Running surface for the driven wheels of an indoor transport robot. The finished wheel is 125 mm in diameter. Its aluminium hub is 105 mm in diameter and 32 mm wide, with 0.5 mm chamfers at both edges and a groove round the middle, 5 mm wide and 1 mm deep.

Each wheel carries 455 N and passes up to 26 N m between hub and floor, in both directions. It rolls at up to 1.5 m/s for ten hours a day, crosses 20 mm sills, and often turns on the spot, which scrubs it sideways. Floors are smooth vinyl or sealed concrete; the tread must grip them without leaving marks. It must never slip round the hub or creep off it. Two per robot make 400 a year.

Scrubbing on the spot wears soft rubber quickly, so I choose thermoplastic polyurethane in a grey, non-marking grade. It is injected round the primed hub, which stands in the mould; there is no separate ring to press on or glue.

The layer is 10 mm thick, filling the space between hub and running diameter. At the bond, 26 N m is 495 N on a 52.5 mm radius. Spread over about 10,200 mm² that is 0.05 MPa, little for a primed joint. The material also fills the hub's groove, and this rib holds the tread sideways even if the bond starts to fail.

The tread is 31 mm wide and stops at the hub's chamfers, so the mould can close on clean metal. Its outer edges have a 4 mm radius, because a sharp edge would tear when the wheel turns on the spot.

The part in FreeCAD (millimetres):

```python
"""Wheel tread."""

import math

import FreeCAD as App
import Part
from FreeCAD import Vector

WHEEL_R = 62.5
WHEEL_W = 32
HUB_D = 105
TREAD_KEY = (1, 5)  # depth and width of the groove that the tread grips

hub_r = HUB_D / 2
key_r = hub_r - TREAD_KEY[0]
key_bottom = (WHEEL_W - TREAD_KEY[1]) / 2
key_top = (WHEEL_W + TREAD_KEY[1]) / 2
bottom = 0.5
top = WHEEL_W - 0.5
fillet_r = 4
arc_x = WHEEL_R - fillet_r
arc_mid = fillet_r * math.sqrt(0.5)

lower_arc = Part.Arc(
    Vector(arc_x, 0, bottom),
    Vector(arc_x + arc_mid, 0, bottom + fillet_r - arc_mid),
    Vector(WHEEL_R, 0, bottom + fillet_r),
).toShape()
upper_arc = Part.Arc(
    Vector(WHEEL_R, 0, top - fillet_r),
    Vector(arc_x + arc_mid, 0, top - fillet_r + arc_mid),
    Vector(arc_x, 0, top),
).toShape()
outer_line = Part.makeLine(
    Vector(WHEEL_R, 0, bottom + fillet_r), Vector(WHEEL_R, 0, top - fillet_r)
)
inner_lines = Part.makePolygon([
    Vector(arc_x, 0, top),
    Vector(hub_r, 0, top),
    Vector(hub_r, 0, key_top),
    Vector(key_r, 0, key_top),
    Vector(key_r, 0, key_bottom),
    Vector(hub_r, 0, key_bottom),
    Vector(hub_r, 0, bottom),
    Vector(arc_x, 0, bottom),
])

section = Part.Face(Part.Wire([lower_arc, outer_line, upper_arc] + inner_lines.Edges))
tread = section.revolve(Vector(0, 0, 0), Vector(0, 0, 1), 360)

result = tread
Part.show(result)
```
